- 6,000 a year, for a switch box that plugs onto a busway duct.
- The clamp hooks behind the duct's side rail and draws the box home; slackened, it must let the rail pass without coming off.
- It lies on the outer face of a steel strap, 37 mm wide and 2.5 mm thick. Datum: the strap's free end and outer face.
- An M6 nut is fixed in the strap 22 mm up from the end. The screw may be slackened six turns (6 mm).
- Two slots in the strap, 3.5 mm wide and 27 mm apart, run from 23 to 54 mm up.
- The rail's outer face is 3 mm inward of the datum face; its back edge is 6 mm beyond the strap's end.
- Load: 150 N, pulling the box off the rail. Indoors, dry.

Hooking, drawing in and staying in line can all be folded from one blank: 2.5 mm S355, laser cut and bent.

The toe turns inward below the strap, 37 mm wide, and slopes 10 degrees away from the box. As the screw tightens, the slope rides along the rail's edge and pulls the box on; the toe ends about 9 mm behind the rail's face. At its tip, 150 N x 13.8 mm over 38.5 mm³ is 54 MPa.

Two 3 mm tabs pass through the slots and end 10 mm inward. With the screw six turns out they still stand 1.5 mm past the strap, so the clamp cannot spin. The toe then needs about 4 mm more to clear the rail, which it gets by tilting some 8 degrees on the screw; the 6.6 mm hole allows that. A tongue, 19 mm wide, runs 15 mm above the screw and bears on the strap.

CAD program (CadQuery, mm):

```python
"""Clamp. It lies outside its strap, with two tabs in the slots. Six turns slack, it hangs on its screw and swings clear of the
duct's rail; tightened, its sloping toe hooks 9 behind the rail and draws the plug home.
Heights (z) count toward the box from 10 below the strap's free end; y counts inward from the strap's outer face."""

from math import cos, radians, sin
import cadquery as cq

PLATE = 2.5
PLATE_R = 1.5 * PLATE  # inside radius of a bend in C45 or S355
M6_HOLE = 6.6
BRACKET_W = 37
GUIDE_PITCH = 27
GUIDE_W = 3.5
GUIDE_END = 33
CLAMP_Z, CLAMP_TOP, TOE, TOE_SLOPE = 32, 47, 14, 10


def bent(inside, outside, t, width, radius):
    """A strip with one bend, half of its width to each side of the YZ plane. Each side is given as start, corner and end."""
    return (
        cq.Workplane("YZ")
        .polyline(inside + outside[::-1])
        .close()
        .extrude(width / 2, both=True)
        .edges(cq.selectors.NearestToPointSelector((0, *inside[1])))
        .fillet(radius)
        .edges(cq.selectors.NearestToPointSelector((0, *outside[1])))
        .fillet(radius + t)
    )


tab, tab_z, slope = GUIDE_W - 0.5, GUIDE_END + 8, radians(TOE_SLOPE)
heel_y, heel_z = -PLATE / 2, TOE * sin(slope) + PLATE / 2 * cos(slope)
miter = PLATE / 2 * (1 - sin(slope)) / cos(slope)
toe_y = heel_y + TOE * cos(slope)

clamp = bent(
    [(0, GUIDE_END), (0, heel_z + miter), (toe_y + PLATE / 2 * sin(slope), PLATE * cos(slope))],
    [(-PLATE, GUIDE_END), (-PLATE, heel_z - miter), (toe_y - PLATE / 2 * sin(slope), 0)],
    PLATE,
    BRACKET_W,
    PLATE_R,
)
tongue = cq.Workplane("XY", origin=(0, heel_y, GUIDE_END)).box(
    GUIDE_PITCH - tab - 2 * PLATE, PLATE, CLAMP_TOP - GUIDE_END, centered=(True, True, False)
)
guide = bent(
    [(0, GUIDE_END), (0, tab_z - PLATE / 2), (10, tab_z - PLATE / 2)],
    [(-PLATE, GUIDE_END), (-PLATE, tab_z + PLATE / 2), (10, tab_z + PLATE / 2)],
    PLATE,
    tab,
    PLATE_R,
)
screw_hole = cq.Workplane("XZ", origin=(0, 0, CLAMP_Z)).circle(M6_HOLE / 2).extrude(2 * PLATE, both=True)

result = (
    clamp.union(tongue)
    .union(guide.translate((-GUIDE_PITCH / 2, 0, 0)))
    .union(guide.translate((GUIDE_PITCH / 2, 0, 0)))
    .cut(screw_hole)
)
```
